- Seals the joint between a brass shaft gland and the steel boss that it is screwed to, on the wall of an outdoor switchgear box. IP54, in sun, frost and driving rain.
- Five joints per breaker, 5,000 gaskets a year; one gasket must suit all.
- Boss: flat face 44 mm across, with a bore of 20 mm at three places and 18 mm at two.
- Gland: flange 38 mm across, and a spigot of 17.95 mm that passes through the gasket.
- Three M4 screws, evenly spaced 14.5 mm from the axis. The flange's holes for them are 5.5 mm, so at the larger bores the gland can shift 0.75 mm any way before it is tightened.
- Tightened, the flange stands 1.2 mm from the boss.

A flat ring of EPDM seals this joint, since EPDM stands sun, frost and rain. It is cut from 1.5 mm sheet on a steel-rule die, a cheap tool for 5,000 a year. Squeezed to 1.2 mm, the rubber gives up 20 % of its thickness.

The outside is 38 mm, like the flange. The bore is 20 mm: round the 17.95 mm spigot that leaves 1 mm a side, so a gland that shifts by 0.75 mm does not push the rubber aside.

The screw holes are 4.5 mm, and the screws hold the ring in place. They lie midway across it, with 2.25 mm of rubber on either side. If the gland is shifted fully, the edge of its 5.5 mm hole still lies 14.5 − 0.75 − 2.75 = 11 mm from the axis, which leaves a sealing land of 1 mm outside the bore.

The model, in build123d:

```python
"""Gland gasket."""

from math import cos, radians, sin
from build123d import *

def polar(radius, angle, about=(0, 0)):
    return (about[0] + radius * cos(radians(angle)), about[1] + radius * sin(radians(angle)))


CLEAR = {3: 3.4, 4: 4.5, 5: 5.5, 6: 6.6, 8: 9, 10: 11, 12: 13.5}
RUBBER_SHEET = 1.5  # the flat gaskets, before they are squeezed
GLAND_D = 38
GLAND_ROOM = 20
GLAND_SCREWS = [polar(14.5, angle) for angle in (30, 150, 270)]


def holes(diameter, *places):
    """Pierces the sketch that is being drawn."""
    with Locations(*places):
        Circle(diameter / 2, mode=Mode.SUBTRACT)


with BuildPart() as gasket:
    with BuildSketch():
        Circle(GLAND_D / 2)
        holes(GLAND_ROOM, (0, 0))
        holes(CLEAR[4], *GLAND_SCREWS)
    extrude(amount=RUBBER_SHEET)

result = gasket.part
```
